The cut ends of a hand-held aluminium tube need covering, so that they cannot scratch. Each bar has two ends, which makes 40,000 covers a year.
- The tube is 23 mm outside and 20 mm inside, cut square.
- Two wire ends cross the bore through 4.8 mm holes, centred 9 mm in from the tube end. The cover must stay clear of these holes.
- It adds no more than 3 mm to the length of the bar at each end.
- It is pressed in at any angle, in one push, and stays in by itself when fingers pull at it. Bore and cover together may vary by 0.4 mm.
- It carries no other load. It meets sweat and a damp cloth.

The difficulty is a firm grip in a bore that varies. A plain round shank would be either loose or too tight, so the shank is 19.6 mm and clears the bore. Six ribs do the gripping. They measure 20.6 mm across at the head, where the bore crushes them by 0.6 mm, more than the 0.4 mm of scatter. Toward the tip they taper to 19.8 mm, so that the plug starts by itself.

HDPE is soft enough to crush and does not mind sweat. At 40,000 a year a mould pays.

The shank is 6 mm long and ends 0.6 mm short of the cross holes. It is hollow, with a wall of 1.3 to 1.5 mm, thinner than the 2 mm head, so that the head sinks less than it would over a solid shank. A faint ring may still show on its face: at its root the wall is 75% of the head's thickness, and 2 mm at the ribs, where about 60% is the usual limit. The ring cannot scratch or loosen the plug, so it may stay. One degree of draft inside and out lets it leave a two-part mould without slides.

The head is as wide as the tube, 23 mm, with its edge rounded to 0.8 mm.

The part in CadQuery (millimetres):

```python
"""End plug."""

import math
import cadquery as cq

TUBE_D = 23
PLUG_HEAD = 2
PLUG_EDGE = 0.8
TUBE_WALL = 1.5
PLUG_DEEP, PLUG_WALL, PLUG_PLAY, PLUG_DRAFT = 6, 1.5, 0.4, 1  # hollow shank, which ends short of the cross holes
RIBS, RIB_R, RIB_TIP_R, RIB_GRIP = 6, 0.8, 0.4, 0.6  # tapered ribs, which the bore crushes by RIB_GRIP on the diameter
BORE = TUBE_D - 2 * TUBE_WALL

shank, slope = (BORE - PLUG_PLAY) / 2, math.tan(math.radians(PLUG_DRAFT))
rim, floor = (TUBE_D / 2 - PLUG_HEAD * slope, PLUG_HEAD), (shank - PLUG_WALL, 0)

plug = (
    cq.Workplane("XZ")
    .polyline([
        (0, 0), floor, (shank - PLUG_WALL + PLUG_DEEP * slope, -PLUG_DEEP), (shank - PLUG_DEEP * slope, -PLUG_DEEP),
        (shank, 0), (TUBE_D / 2, 0), rim, (0, PLUG_HEAD),
    ])
    .close()
    .revolve(360, (0, 0, 0), (0, 1, 0))
    .edges(cq.selectors.RadiusNthSelector(0)).fillet(PLUG_EDGE)  # floor
    .edges(">Z").fillet(PLUG_EDGE)  # rim
)

rib = cq.Solid.makeCone(RIB_TIP_R, RIB_R, PLUG_DEEP)
ribs = (
    cq.Workplane("XY", origin=(0, 0, -PLUG_DEEP))
    .polarArray((BORE + RIB_GRIP) / 2 - RIB_R, 0, 360, RIBS)
    .eachpoint(lambda loc: rib.moved(loc), useLocalCoordinates=True)
)

result = plug.union(ribs)
```
